A warehouse robot's scissor lift is driven by a horizontal screw. Two beams on the 6 mm steel base carry the screw's thrust from its bearing bridge back to the scissors' foot blocks. Design the beam. Datum: base top, z = 0; y = 0 at the lift's centre, rear positive.

- Bridge seat: z = 24, centred on y = -200, 40 long; two M8 at ±12 and an 8 mm dowel in the middle.
- Foot block seat: z = 24, centred on y = 120, 92 long; M8 at ±22, 8 mm dowels at ±36.
- Battery tray pillars: M5 at y = 250 and 370, standing at z = 25.
- Tension per beam: 6.7 kN working, 10 kN at a stall, acting at z = 53.
- Both seats must be level with each other once the beam is fitted.
- Room: 14 mm inward and 13 mm outward of the centre line, y from -362 to 400.
- 3,000 a year.

The pull acts well above the beam, so bending governs. A bar 18 × 25 fits the room, but at a 6.6 mm cross-hole 10 kN acting 40.5 mm above its middle would bend it to about 340 MPa on its own. It therefore has to work as one section with the base, and I weld it down. That calls for weldable mild steel, and bright flat bar needs only sawing to 740 mm.

Welding warps it, so the seats come afterwards: 1 mm is milled off the top over 96 mm and 44 mm, a little longer than the pieces that stand there. Then the M8 threads and the 7.98 mm dowel holes, 10 deep, are made in a jig. Four 6.6 mm tooling holes place the bar for welding and take the screws that hold the chassis down for milling. The tray's M5 threads stay in the unmilled top at 25.

The model, in CadQuery:

```python
"""Long rib."""

import math
import cadquery as cq

RIB_W = 18
RIB_H = 25
RIB_ENDS = (-355, 385)
RIB_TOOLING = (-240, -155, 50, 190)  # y of the holes through long ribs and base: pins place the ribs for welding, screws hold the chassis for milling
SKIM = 1  # the seats of rails, thrust bridge and foot blocks are milled in one set-up after welding
DOWEL_L = 20
DOWEL_TIGHT = 7.98
BLOCK_SCREW = 22
FOOT_BLOCK_L, FOOT_DOWEL = 92, 36
PIVOT_Y = 120
BRIDGE_Y = -180
BRIDGE_T = 40
BRIDGE_SCREW = 12
TRAY_POSTS = (250, 370)
CLEAR = {3: 3.4, 4: 4.5, 5: 5.5, 6: 6.6, 8: 9, 10: 11}  # ISO 273, medium


def tan(degrees):
    return math.tan(math.radians(degrees))


RIB_DOWELS = [BRIDGE_Y - BRIDGE_T / 2, PIVOT_Y - FOOT_DOWEL, PIVOT_Y + FOOT_DOWEL]


def turned(profile):
    """A piece revolved about z from its half section, given as (diameter, z)."""
    return (
        cq.Workplane("XZ")
        .polyline([(d / 2, z) for d, z in profile])
        .close()
        .revolve(360, (0, 0), (0, 1))
    )


def blind(d, depth):
    """What a drill of 118 degrees takes out below z = 0."""
    return turned([(0, 0), (d, 0), (d, -depth), (0, -depth - d / 2 * tan(31))])


RIB_SEATS = [(PIVOT_Y, FOOT_BLOCK_L + 4, BLOCK_SCREW), (BRIDGE_Y - BRIDGE_T / 2, BRIDGE_T + 4, BRIDGE_SCREW)]  # middle, length, half pitch of the screws

rib = (
    cq.Workplane("XY", origin=(0, 0, RIB_H))
    .moveTo(0, sum(RIB_ENDS) / 2)
    .rect(RIB_W, RIB_ENDS[1] - RIB_ENDS[0])
    .extrude(-RIB_H)
)
for y, length, pitch in RIB_SEATS:
    rib = (
        rib.moveTo(0, y)
        .rect(RIB_W, length)
        .cutBlind(-SKIM)
        .pushPoints([(0, y - pitch), (0, y + pitch)])
        .hole(8)
    )
for y in RIB_DOWELS:
    rib = rib.cut(blind(DOWEL_TIGHT, DOWEL_L / 2).translate((0, y, RIB_H - SKIM)))
rib = rib.pushPoints([(0, y) for y in TRAY_POSTS]).hole(5)
rib = rib.pushPoints([(0, y) for y in RIB_TOOLING]).hole(CLEAR[6])

result = rib
```
